A weather hood is needed for the tap changer's handle on top of a pole transformer: it comes off by hand with about 30 N, and it must refuse to seat while the handle is out of its notch. Heights are from the tank's cover: a round cup 70 mm across and 37 mm high carries a greased O-ring, 71 mm across, at 12 mm, and below it, at 5.5 mm, a 2.5 mm breather hole lets out the air that the ring would trap under the hood; the handle's grip is 54 mm long with its top at 64 mm, and a 22 mm washer and bolt head on its shaft reach 70 mm. Out of its notch, the handle alone stands 6 mm higher; the site has rain, frost and sun at -25 to +40 °C, and production is 500 a year.

The O-ring both seals the hood and holds it, so its bore must be round and smooth. I turn the hood from aluminium bar; 500 a year would hardly repay a tool.

The bore is 70.5 mm, which squeezes the 71 mm ring by 0.25 mm all round. Below a short taper, the mouth opens to 72.5 mm over the lowest 7 mm, so the hood starts easily.

That mouth also gives the warning. Inside, a shoulder stands at 65 mm, 1 mm above a seated handle. A handle out of its notch reaches 70 mm and holds the hood 5 mm up. The O-ring then lies in the wide mouth and grips nothing, so the hood sits high and loose.

A 30 mm pocket above the shoulder clears washer and bolt head. The top is 2.5 mm thick over the pocket and 10 mm around it, and its rim overhangs the 76 mm skirt by 5 mm all round for the fingers.

The model, in build123d:

```python
"""Tap hood. A weather cap that sticks on the index cup's greased O-ring, and is pulled by its rim. On a handle that is out of its notch, its shoulder holds it up, loose."""

from build123d import *

SHAFT_Z1 = 64
HOOD_D, HOOD_H, HOOD_T, HOOD_BORE, HOOD_MOUTH, HOOD_POCKET = 76, 75, 2.5, 70.5, (72.5, 7), 30
HOOD_SHOULDER, HOOD_RIM_D, HOOD_RIM_T = SHAFT_Z1 + 1, 86, 5


def half_section(points):
    """A section to revolve about Z, from corners (r, z) or (r, z, fillet radius)."""
    with BuildSketch(Plane.XZ) as section:
        with BuildLine():
            Polyline([p[:2] for p in points], close=True)
        make_face()
        for r, z, radius in (p for p in points if len(p) == 3):
            fillet(section.vertices().sort_by_distance((r, z, 0))[0], radius)
    return section.sketch


def turned(points):
    with BuildPart() as part:
        revolve(half_section(points), Axis.Z)
    return part.part


r, rim, bore, pocket, (mouth_d, mouth_z), eave = HOOD_D / 2, HOOD_RIM_D / 2, HOOD_BORE / 2, HOOD_POCKET / 2, HOOD_MOUTH, HOOD_H - HOOD_RIM_T

result = turned([(mouth_d / 2, 0), (r, 0), (r, eave, 2), (rim, eave, 1), (rim, HOOD_H, 2), (0, HOOD_H), (0, HOOD_H - HOOD_T), (pocket, HOOD_H - HOOD_T), (pocket, HOOD_SHOULDER),
               (bore, HOOD_SHOULDER, 3), (bore, mouth_z + 3), (mouth_d / 2, mouth_z)])
```
